This bracket closes a servo motor's rear and holds the rear bearing and the encoder's fixed parts. 20,000 a year; about 95 °C.

Datum: the frame's rear face on the shaft axis, +z toward the stator.

- Frame: 40 mm square, its corners rounded to a radius of 6 mm, but to 21.8 mm at +x +y and −x −y, where the motor's mounting screws pass; bore 34.6 mm, 3.5 mm deep; M3 tie screws at ±(15, −15).
- Bearing: 17 mm outside, z −1.6 to 4.4, sliding; 35 N radial. Springs and shim, 1.6 mm high, push it with 66 N.
- Shaft behind the bearing: 5.8 mm; from z −5.3 it carries a hub, with a 27 mm disc from z −13.1.
- Encoder board at z −16.5: M2 screws at ±(14.5, −9), 2 mm dowels at ±(15, −5.3).
- Cover: stops at z −16.5, M2.5 screws at ±(9, −15); its walls stand 1.6 mm inside the frame's outline.
- LED holder at z −4.8, 11.5 mm out at 225°; fixed 6.2 mm to each side, by an M2 screw at (−12.5, −3.7) and a 1.9 mm peg at (−3.7, −12.5).
- Earth lug at (13.2, 0), z 0, M2.5.
- Wires enter from −x, y −2 to 8, above z 2.
- Windings begin at z 4.6.

One piece has to align the bearing with the frame and the encoder board with the bearing. At this volume I die-cast it in A380 and machine only what locates or fastens.

A 2.5 mm plate carries a spigot of 34.56 mm, turned in the same chucking as the 17.01 mm bearing seat, so the two are concentric. The 0.01 mm of play lets the bearing slide under its springs. The seat's floor lies at z −3.2, which gives them their 1.6 mm. The boss round it ends at z 3.5, 1.1 mm short of the windings.

Drafted posts reach z −16.5. Each board screw has its dowel post beside it, and a web ties the pair together, because slender posts would let the board move. The dowels stand 31.8 mm apart, which keeps the angular error small. The spigot is cut away from y −6.5 to 8.5 to let the wires in. The plate lies 1.9 mm inside the frame's outline and so clears the cover. Bare metal under the lug makes the earth contact.

The part in CadQuery (millimetres):

```python
"""Rear bracket. Origin on the face that meets the frame. It lies inside the cover's rim and carries the encoder."""

from math import atan2, degrees, hypot, radians, sqrt, tan
import cadquery as cq

HALF = 20
CORNER_R = 6
CORNER_SHIFT = 1.8  # the round corners are struck from beyond the axis: the 7 mm heads of ISO 4762 M4 screws pass along the whole body
SEAM_Z = 33  # the frame's rear face; names that end in _Z are heights above the cover's rear face, which lies 33 mm behind the origin
CORE_DRAFT = 3
LEAD_IN = 0.3
SPIGOT_PLAY = 0.04
TAP_DRILL, TAP_SHORT = {2: 1.6, 2.5: 2.05, 3: 2.5}, 1
REAR_BORE = 34.6
TIE_AT = [(15, -15), (-15, 15)]
TIE_HOLE = 3.4
REAR_BEARING = (6, 17, 6, 9.6)  # 606
BRACKET_T = 2.5
BRACKET_INSET = 1.9
BRACKET_SPIGOT = (16.1, 3)  # inner radius, height
BRACKET_NOTCH = (-6.5, 8.5)
BRACKET_BOSS = (10.2, 3.5, 4.8)  # radius, height toward the stator, depth toward the encoder
SEAT_FLOOR_Z = 29.8
SEAT_PLAY = 0.01
SEAT_RELIEF = (12.4, 0.3)
BRACKET_HOLE = 7
COVER_POSTS = [(9, -15), (-9, 15)]
BOARD_POSTS = [(14.5, -9), (-14.5, 9)]
POST_D, POST_THREAD = (5, 4.4), (2.5, 2)  # for the cover, for the board
DOWELS = [(15, -5.3), (-15, 5.3)]  # reamed in a jig that centres on the bearing seat
DOWEL = (2, 6)
DOWEL_POST_D = 3.8
POST_DRAFT = 1.3
POST_Z = 16.5
POST_DEPTH = (8.5, 7)
EARTH_AT, EARTH_THREAD = (13.2, 0), 2.5  # opposite the side where the wires enter: the long earth wire lets the bracket lie beside the frame while its screw is driven
TRACK_R = 11.5
OPTICS_ANGLE = 225
HOLDER = (17.2, 7.2, 1.6, 7.6)  # length, width, foot, barrel
HOLDER_HOLES = 6.2


def outline(inset=0, shift=CORNER_SHIFT):
    """The body's section, moved inward by inset. The round corners are struck from shift beyond the axis."""
    h, r, c = HALF - inset, CORNER_R - inset, HALF - CORNER_R
    round_mid, corner_mid = (h + shift) * sqrt(0.5) - shift, c + r * sqrt(0.5)
    section = cq.Workplane("XY").moveTo(h, -shift)
    for s in (1, -1):
        section = (
            section.threePointArc((s * round_mid, s * round_mid), (-s * shift, s * h))
            .lineTo(-s * c, s * h)
            .threePointArc((-s * corner_mid, s * corner_mid), (-s * h, s * c))
            .lineTo(-s * h, s * shift)
        )
    return section.close()


def turned(*points):
    """A section of (radius, height) points, revolved about Z."""
    return cq.Workplane("XZ").polyline(points).close().revolve(360, (0, 0, 0), (0, 1, 0))


def blind_hole(d, depth, thread=0):
    """Drilled down from z = 0, and tapped to TAP_SHORT above its floor if a thread is given."""
    mouth = [(thread / 2, 0), (thread / 2, TAP_SHORT - depth), (d / 2, TAP_SHORT - depth)] if thread else [(d / 2, 0)]
    return turned((0, 0), *mouth, (d / 2, -depth), (0, -depth - 0.3 * d))


def bracket_notch():
    """The spigot is open where the wires enter."""
    return (
        cq.Workplane("XY")
        .center(-HALF, sum(BRACKET_NOTCH) / 2)
        .rect(16, BRACKET_NOTCH[1] - BRACKET_NOTCH[0])
        .extrude(BRACKET_SPIGOT[1], taper=-CORE_DRAFT)
    )


def post(d):
    """A drafted post of the bracket, d across at its tip."""
    slope = tan(radians(POST_DRAFT))
    return turned((0, tips), (d / 2, tips), (d / 2 - (tips + 1) * slope, -1), (0, -1))


def board_posts():
    """Each of the board's screws has a dowel beside it; a web ties their posts together."""
    posts = cq.Workplane("XY")
    for screw, dowel in zip(BOARD_POSTS, DOWELS):
        dx, dy = dowel[0] - screw[0], dowel[1] - screw[1]
        width = DOWEL_POST_D - 0.6
        web = (
            cq.Workplane("XY", origin=(0, 0, tips))
            .center(screw[0] + dx / 2, screw[1] + dy / 2)
            .slot2D(hypot(dx, dy) + width, width, degrees(atan2(dy, dx)))
            .extrude(-tips - 1, taper=-POST_DRAFT)
        )
        pair = post(POST_D[1]).translate((*screw, 0)).union(post(DOWEL_POST_D).translate((*dowel, 0))).union(web)
        posts = posts.add(pair)
    return posts


spigot_r, (inner_r, spigot_h), (boss_r, boss_h, boss_depth) = (REAR_BORE - SPIGOT_PLAY) / 2, BRACKET_SPIGOT, BRACKET_BOSS
seat_r, floor, tips = (REAR_BEARING[1] + SEAT_PLAY) / 2, SEAT_FLOOR_Z - SEAM_Z, POST_Z - SEAM_Z
relief_r, relief = SEAT_RELIEF[0] / 2, SEAT_RELIEF[1]

bracket = outline(BRACKET_INSET).extrude(-BRACKET_T, taper=2)
bracket = bracket.union(
    turned((inner_r - 0.2, 0), (spigot_r, 0), (spigot_r, spigot_h - LEAD_IN), (spigot_r - LEAD_IN, spigot_h), (inner_r, spigot_h))
)
bracket = bracket.cut(bracket_notch())
bracket = bracket.union(
    turned((0, boss_h), (boss_r, boss_h), (boss_r + 0.2, 0), (boss_r + 0.2, -BRACKET_T), (boss_r, -boss_depth), (0, -boss_depth))
)

# Pads for the LED holder and the earth screw
holder_pad = (
    cq.Workplane("XY", origin=(0, 0, -boss_depth))
    .transformed(rotate=(0, 0, OPTICS_ANGLE))
    .center(TRACK_R, 0)
    .slot2D(HOLDER[0], HOLDER[1], 90)
    .extrude(boss_depth - 1, taper=-CORE_DRAFT)
)
earth_pad = (
    cq.Workplane("XY", origin=(0, 0, -boss_depth))
    .center(EARTH_AT[0] - 2, EARTH_AT[1])
    .slot2D(9.4, 5.4)
    .extrude(boss_depth - 1, taper=-CORE_DRAFT)
)
bracket = bracket.union(holder_pad).union(earth_pad)

for x, y in COVER_POSTS:
    bracket = bracket.union(post(POST_D[0]).translate((x, y, 0)))
for pair in board_posts().vals():
    bracket = bracket.union(cq.Workplane(obj=pair))

post_holes = [
    (places, blind_hole(TAP_DRILL[thread], depth, thread))
    for places, thread, depth in zip((COVER_POSTS, BOARD_POSTS), POST_THREAD, POST_DEPTH)
]
post_holes.append((DOWELS, blind_hole(DOWEL[0], DOWEL[1])))
for places, hole in post_holes:
    upward = hole.rotate((0, 0, 0), (1, 0, 0), 180)
    for x, y in places:
        bracket = bracket.cut(upward.translate((x, y, tips)))

bracket = bracket.cut(
    turned((0, boss_h), (seat_r + LEAD_IN, boss_h), (seat_r, boss_h - LEAD_IN), (seat_r, floor), (relief_r, floor),
           (relief_r - relief, floor - relief), (BRACKET_HOLE / 2 + 0.1, floor - relief), (BRACKET_HOLE / 2, -boss_depth), (0, -boss_depth))
)

result = (
    bracket.copyWorkplane(cq.Workplane("XY", origin=(0, 0, boss_h)))
    .pushPoints(TIE_AT)
    .hole(TIE_HOLE)
    .pushPoints([EARTH_AT])
    .hole(EARTH_THREAD)
    .transformed(rotate=(0, 0, OPTICS_ANGLE))
    .center(TRACK_R, 0)
    .pushPoints([(0, HOLDER_HOLES), (0, -HOLDER_HOLES)])
    .hole(2)
)
```
